An encoder reads a motor's angle from a small round magnet, 6 mm across and 3 mm thick, that turns with the shaft at up to 2040 rpm. The shaft is steel and would draw off the magnet's field, so the magnet needs a carrier that keeps it away from the steel. The shaft's end has a bore 8 mm wide and 8 mm deep. The encoder board's face lies 9.5 mm beyond the shaft's end, and the magnet's face should stand 2 to 3 mm from it. A brake with a 33 mm bore surrounds the place, which reaches about 75 °C. 96 a year are wanted.

The carrier must be non-magnetic and run true, so it is turned from aluminium bar in one piece.

A stem of 7.94 mm fits the shaft's bore with a thin gap for glue. It is 7 mm long, so it never bottoms in the 8 mm hole, and the shoulder of the head sets the position instead.

The head is 12 mm across and 6 mm long, well clear of the brake. Its front has a pocket of 6.1 mm diameter and 2 mm depth, which centres the magnet for gluing. That leaves 4 mm of aluminium between magnet and steel. The magnet stands 1 mm out of the pocket, so its face is 7 mm from the shaft's end and 2.5 mm from the board.

CAD program (OpenSCAD, mm):

```openscad
// Magnet holder. Keeps the encoder's magnet away from the steel shaft.

$fn = 96;

// [diameter, length]
MAGNET = [6, 3];
HOLDER_HEAD = [12, 6];
HOLDER_STEM = [8, 8];

HEAD_CHAMFER = 0.3;
STEM_CHAMFER = 0.5;

MAGNET_POCKET = [MAGNET[0] + 0.1, 2 - HOLDER_HEAD[1]];  // diameter, z of its floor

head_r = HOLDER_HEAD[0] / 2;
stem_r = (HOLDER_STEM[0] - 0.06) / 2;
pocket_r = MAGNET_POCKET[0] / 2;
bottom = -HOLDER_HEAD[1];
top = HOLDER_STEM[1] - 1;

// [radius, z] round the closed half section
HOLDER_PROFILE = [
    [0, MAGNET_POCKET[1]],
    [pocket_r, MAGNET_POCKET[1]],
    [pocket_r, bottom],
    [head_r - HEAD_CHAMFER, bottom],
    [head_r, bottom + HEAD_CHAMFER],
    [head_r, 0],
    [stem_r, 0],
    [stem_r, top - STEM_CHAMFER],
    [stem_r - STEM_CHAMFER, top],
    [0, top]
];

rotate_extrude()
    polygon(HOLDER_PROFILE);
```
